The owner of a pool cleaner lifts out its fine filter to rinse it, and this part holds the bought pleated pack, 245.4 × 172.6 mm and 8.5 mm deep. It slides down to a chassis floor at z 18 mm above the pool floor, between a front seat that reaches in to ±126 mm from the centre line and rear rails 11.55 mm behind it that reach in to ±131.3 mm; low blocks at ±136 to 139 mm leave only 2.6 mm behind the seat, and the side walls are at ±142.5 mm. The pump draws 11.5 m³/h forward through it with a pressure of 0.05 bar, a rib of the lid stops it at z 229.5, it must not go in back to front, the water is chlorinated, and 30,000 a year are made.

I mould the frame in ABS with a two-plate tool. It is 271 mm wide and 11.2 mm thick, which leaves 0.35 mm between seat and rails. Its 12 mm border is a hollow channel with 2 mm walls, stiff without thick sections.

The pack goes in from behind, so the flow presses it against a front grid with four windows of 54.5 × 169 mm. A clogged filter takes the pump's whole 0.05 bar. Plain bars between the windows, 3.5 mm wide and 2 mm thick, would then carry 0.005 N/mm² × 61.25 mm × 169 mm = 52 N each. Even with both ends held, this would bend them to 52 × 169 / 12 / 2.33 mm³ = about 310 MPa, and ABS yields near 40 MPa; upright folds of the pack would bend along with the bars and cannot be relied on. So three upright ribs, 3 mm thick, run through the frame's full depth of 11.2 mm. Each carries 0.005 N/mm² × 62.5 mm × 174 mm = 54 N, which bends it to 54 × 174 / 8 / 62.7 mm³ = about 19 MPa even with free ends. Through the border, these ends bear on a sill of the chassis below and on the edge of the shell's ledge above.

The ribs' centres are 62.5 mm apart, so that the 247 mm inside the border divides into four bays of 59.5 mm. A pack in one piece cannot go in between them, so I ask its designer for four strips, each 58.5 × 172.6 mm and 8.5 mm deep, with folds running from rib to rib. Each rib stands on a bar of the grid 8 mm wide, which gives the strips' edges 2 mm to rest on; a 6 mm bar would leave them 1 mm. A clogged filter still has to be tested.

A 2 mm flange in front widens the frame to 277 mm. It passes ahead of the low blocks; turned round, it would land on them, so the filter seats only one way.

The lower rear edge is chamfered to find the rails. On top, a tab 24 mm wide and 13 mm high gives fingers a hold and ends 0.5 mm below the lid's rib.

The part in FreeCAD (millimetres):

```python
"""Filter frame. Frame of the fine filter, with a pull tab, a chamfered foot and a flange in front that keys it; z is its thickness, from the front,
y the height above the pool floor, and x runs across the machine to its right."""

import math
import FreeCAD as App
import Part
from FreeCAD import Vector

DRAFT = 0.6  # degrees, on moulded walls
SLOPE = math.tan(math.radians(DRAFT))
SIDES = (1, -1)  # right, left
FLOOR_Z = 15
CHASSIS_T = 3
FILTER_X, FILTER_HALF, FILTER_TOP, FILTER_BORDER, FILTER_TAB = (-55.5, -44.3), 135.5, 216, 12, 13  # FILTER_X: rear and front face along the machine; only their difference, the thickness, counts here
FILTER_KEY = 3
FILTER_RIB = 3  # thickness of the ribs between the pack's four strips


def pad(u0, u1, v0, v1, r=0.0, w=0.0):
    """The outline of a rectangle at height w, with round corners if r is given."""
    (u0, u1), (v0, v1) = sorted((u0, u1)), sorted((v0, v1))
    if r <= 0:
        return Part.makePolygon([Vector(u, v, w) for u, v in ((u0, v0), (u1, v0), (u1, v1), (u0, v1), (u0, v0))])
    up = Vector(0, 0, 1)
    return Part.Wire([
        Part.makeLine(Vector(u0 + r, v0, w), Vector(u1 - r, v0, w)),
        Part.makeCircle(r, Vector(u1 - r, v0 + r, w), up, 270, 360),
        Part.makeLine(Vector(u1, v0 + r, w), Vector(u1, v1 - r, w)),
        Part.makeCircle(r, Vector(u1 - r, v1 - r, w), up, 0, 90),
        Part.makeLine(Vector(u1 - r, v1, w), Vector(u0 + r, v1, w)),
        Part.makeCircle(r, Vector(u0 + r, v1 - r, w), up, 90, 180),
        Part.makeLine(Vector(u0, v1 - r, w), Vector(u0, v0 + r, w)),
        Part.makeCircle(r, Vector(u0 + r, v0 + r, w), up, 180, 270),
    ])


def plate(u0, u1, v0, v1, r, height):
    """A pad, extruded up from z = 0."""
    return Part.Face(pad(u0, u1, v0, v1, r)).extrude(Vector(0, 0, height))


def rib(u0, u1, v0, v1, root, tip, r=0.0):
    """A rib, pocket or tub along z: full size at its root, smaller by the draft at its tip."""
    less = abs(tip - root) * SLOPE
    return Part.makeLoft([pad(u0, u1, v0, v1, r, root), pad(u0 + less, u1 - less, v0 + less, v1 - less, r and r - less, tip)], True, True)


def eased(pocket, r, floor):
    """A pocket whose level floor, at this height, meets its walls in a radius."""
    return pocket.makeFillet(r, [e for e in pocket.Edges if abs(e.CenterOfMass.z - floor) < 0.01])


def along(points, x0, x1):
    """An outline (y, z), drawn along x."""
    wire = Part.makePolygon([Vector(x0, y, z) for y, z in [*points, points[0]]])
    return Part.Face(wire).extrude(Vector(x1 - x0, 0, 0))


deep, low, b = FILTER_X[1] - FILTER_X[0], FLOOR_Z + CHASSIS_T, FILTER_BORDER
pitch = (2 * (FILTER_HALF - b) + FILTER_RIB) / 4  # of the ribs, and of the windows between them
ring = lambda inset, root, tip: rib(inset - FILTER_HALF, FILTER_HALF - inset, low + inset, FILTER_TOP - inset, root, tip, 2)

frame = ring(0, 0, deep)
frame = frame.cut(eased(ring(2, deep, 2).cut(ring(b - 2, 2, deep)), 1, 2))
frame = frame.cut(eased(ring(b, deep, 2), 1, 2))
frame = frame.cut(along([(low - 1, deep - 3), (low + 7, deep + 0.5), (low - 1, deep + 0.5)], -200, 200))

flange = plate(-FILTER_HALF - FILTER_KEY, FILTER_HALF + FILTER_KEY, low, FILTER_TOP, 4, 2)
tabs = [plate(-12, 12, FILTER_TOP - 4, FILTER_TOP + FILTER_TAB, 3, 2)]
tabs += [plate(s * 62, s * 78, FILTER_TOP - 4, FILTER_TOP + 1.5, 1, 2) for s in SIDES]
flange = flange.multiFuse(tabs).removeSplitter()
frame = frame.fuse(flange).removeSplitter()

width, height = pitch - FILTER_RIB - 5, FILTER_TOP - low - 2 * b - 5
for i in range(4):
    x = (i - 1.5) * pitch
    frame = frame.cut(Part.makeBox(width, height, 2, Vector(x - width / 2, (low + FILTER_TOP - height) / 2, 0)))

ribs = [rib(x - FILTER_RIB / 2, x + FILTER_RIB / 2, low + b - 1, FILTER_TOP - b + 1, 1, deep) for x in (-pitch, 0, pitch)]  # they carry a clogged pack
result = frame.multiFuse(ribs).removeSplitter()
Part.show(result)
```
